One shaft carries and tilts a wok. Distances run inward from the wet face of its bearing cartridge.

- From -18 to -4: a flange with a 50 mm bore, welded on. Shaft standing out beyond it centres the wok's hub, whose 50 mm recess is 6 mm deep.
- 0 to 8: a lip seal for a 58 mm shaft.
- 12 to 28 and 104 to 120: ball bearings, 50 mm bore. A circlip follows the second.
- 127 to 221: a worm gearbox, 35 mm bore, 10 mm keyway.
- 221 to 230.5: a switching cam on the same key (10 x 8 x 90 mm, square ends), then a circlip.
- 247 to 268: an encoder, 35 mm bore.

Seven leads, 18.6 mm across as a bundle, must pass through. Wok and food weigh 30 kg, centred at -300. Torque is 100 N m, 200 at peak. One end is washed daily.

304 suits the wash water. The shaft starts as solid 60 mm bar. Its 20 mm bore, for an 18.6 mm bundle, is deep-drilled through all 293 mm before the outside is turned true to it. Stock hollow bar would save the drilling, but in a size that holds the 58 mm collar its bore is about 32 mm or more, and the keyseat, whose floor lies 12.5 mm from the axis, would break into it. The shaft is turned, with the bearing seats and tail cut in one set-up so that they run true to each other.

A 58 mm collar from -4 to 12 does three jobs: the flange stops against it, the seal runs on it, and the first bearing seats on its shoulder. The shaft begins at -22, so 4 mm enters the hub's recess. It ends at 271, past the encoder.

Bending is small: 294 N x 320 mm = 94 N m at the first bearing, 8 MPa in a 50 mm tube with a 20 mm bore. The keyed 35 mm tail is the weak place, because the 5 mm deep keyseat leaves 2.5 mm of wall over the bore. Counted as a plain 25 mm tube, which is pessimistic, it sees 110 MPa at 200 N m, just under the shear yield. The keyseat is 100 mm long, so its round ends lie beyond the square-ended key.

The model, in build123d:

```python
"""Tilt shaft."""

import math
from build123d import *

SHEET = 1.52
P6 = 6.35
P8 = 7.94
P10 = 9.53
KEY = {14: (5, 5, 3), 16: (5, 5, 3), 20: (6, 6, 3.5), 25: (8, 7, 4), 30: (8, 7, 4), 35: (10, 8, 5)}  # DIN 6885: width, height, depth in the shaft
COLUMN_X = 672
COLUMN_IN = COLUMN_X + SHEET
TILT_RANGE = (-20, 120)
TILT = dict(nose=640, length=120, body=110, flange=(COLUMN_IN + P10 - 640, 54, 150), pcd=130, bearing=(50, 80, 16), shoulder=12, seal=(58, 72, 8), groove=(47, 2),
            tail=35, bore=20, start=-22, collar=-4, end=271, key=90, centres=63, half=70, over=39, width=92, adapter=P8, worm=28, bolt=8, bolts=(-57, 90, 57),
            cam=(130, 60, 46), travel=TILT_RANGE, trip=1, clip=1.5)
LIFT = dict(nose=60, length=134, body=58, flange=(116 + P6, 134, 88), pcd=72, bearing=(30, 47, 9), shoulder=10, seal=(35, 42, 7), groove=(28.6, 1.5),
            tail=25, bore=12, start=-60, collar=-16, end=222, key=63, centres=-40, half=48, over=30, width=68, adapter=P6, worm=18, bolt=6, bolts=(39, -61, 39),
            cam=(135, 42, 30), travel=(-90, 0), trip=-1.5, clip=1.2)
AXES = {"tilt": TILT, "lift": LIFT}
SENSOR_GAP = 24
CAM_T = P10


def outline(points):
    """A closed outline through points (u, v), or (u, v, r) for a rounded corner."""
    spots, ends = [Vector(p[0], p[1]) for p in points], []
    for k, p in enumerate(points):
        at, r = spots[k], p[2] if len(p) > 2 else 0
        back, ahead = (spots[k - 1] - at).normalized(), (spots[(k + 1) % len(spots)] - at).normalized()
        half = math.radians(back.get_angle(ahead)) / 2
        reach = r / math.tan(half)
        ends.append((at + back * reach, at + (back + ahead).normalized() * (r / math.sin(half) - r) if r else None, at + ahead * reach))
    with BuildSketch() as sketch:
        with BuildLine():
            for k, (start, middle, end) in enumerate(ends):
                if (start - ends[k - 1][2]).length > 1e-6:
                    Line(ends[k - 1][2], start)
                if middle:
                    ThreePointArc(start, middle, end)
        make_face()
    return sketch.sketch


def rect(u0, u1, v0, v1, r=0):
    return outline([(u0, v0, r), (u1, v0, r), (u1, v1, r), (u0, v1, r)])


def slot(start, end, w):
    """A round-ended slot of overall length end - start, along v."""
    return rect(-w / 2, w / 2, start, end, w / 2)


def chamfered(profile):
    """A turned profile (r, z), or (r, z, chamfer), with its chamfers as points."""
    points = []
    for k, p in enumerate(profile):
        at = Vector(p[0], p[1])
        beside = [Vector(*profile[i % len(profile)][:2]) for i in (k - 1, k + 1)]
        points += [at + (q - at).normalized() * p[2] for q in beside] if len(p) > 2 else [at]
    return [(p.X, p.Y) for p in points]


def pad(axis, a, b, sketch, mode=Mode.ADD):
    low, high = sorted((a, b))
    plane = {"x": Plane.YZ.offset(low), "y": Plane.XZ.offset(-high), "z": Plane.XY.offset(low)}[axis]
    extrude(plane * sketch, high - low, dir=plane.z_dir, mode=mode)


def cut(axis, a, b, sketch):
    pad(axis, a, b, sketch, Mode.SUBTRACT)


def turned(profile, mode=Mode.ADD):
    revolve(Plane.XZ * outline(chamfered(profile)), Axis.Z, mode=mode)


def keyseat(d, start, length):
    cut("y", KEY[d][2] - d / 2, -d, slot(start, start + length, KEY[d][0]))


def stations(axis):
    """Along the cartridge: the gearbox's two faces, the cam and the sensor plate."""
    a = AXES[axis]
    front = a["length"] + a["adapter"]
    return dict(front=front, back=front + a["width"], cam=front + a["width"] + 1, plate=front + a["width"] + SENSOR_GAP)


def tail_groove(axis):
    return {35: 33, 25: 23.9}[AXES[axis]["tail"]]  # DIN 471


def shaft_profile(axis):
    a, at = AXES[axis], stations(axis)
    r, tail, collar, bore = a["bearing"][0] / 2, a["tail"] / 2, a["seal"][0] / 2, a["bore"] / 2
    groove = lambda outer, d, z, w: [(outer, z), (d / 2, z), (d / 2, z + w + 0.1), (outer, z + w + 0.1)]
    return [(bore, a["start"], 1), (r - 0.01, a["start"], 0.7), (r - 0.01, a["collar"]), (collar, a["collar"], 0.5), (collar, a["shoulder"], 0.7), (r, a["shoulder"]),
            *groove(r, a["groove"][0], a["length"], a["groove"][1]), (r, at["front"] - 1, 0.7), (tail - 0.01, at["front"] - 1),
            *groove(tail - 0.01, tail_groove(axis), at["cam"] + CAM_T, a["clip"]), (tail - 0.01, a["end"], 0.7), (bore, a["end"], 1)]


def key_start(axis):
    """The square-ended key runs through the worm wheel and the whole cam."""
    return stations(axis)["cam"] + CAM_T - 0.2 - AXES[axis]["key"]


def tail_seat(axis):
    """Its round ends lie beyond the key's."""
    a = AXES[axis]
    w = KEY[a["tail"]][0]
    return a["tail"], key_start(axis) - w / 2, a["key"] + w


with BuildPart() as part:
    turned(shaft_profile("tilt"))
    keyseat(*tail_seat("tilt"))

result = part.part
```
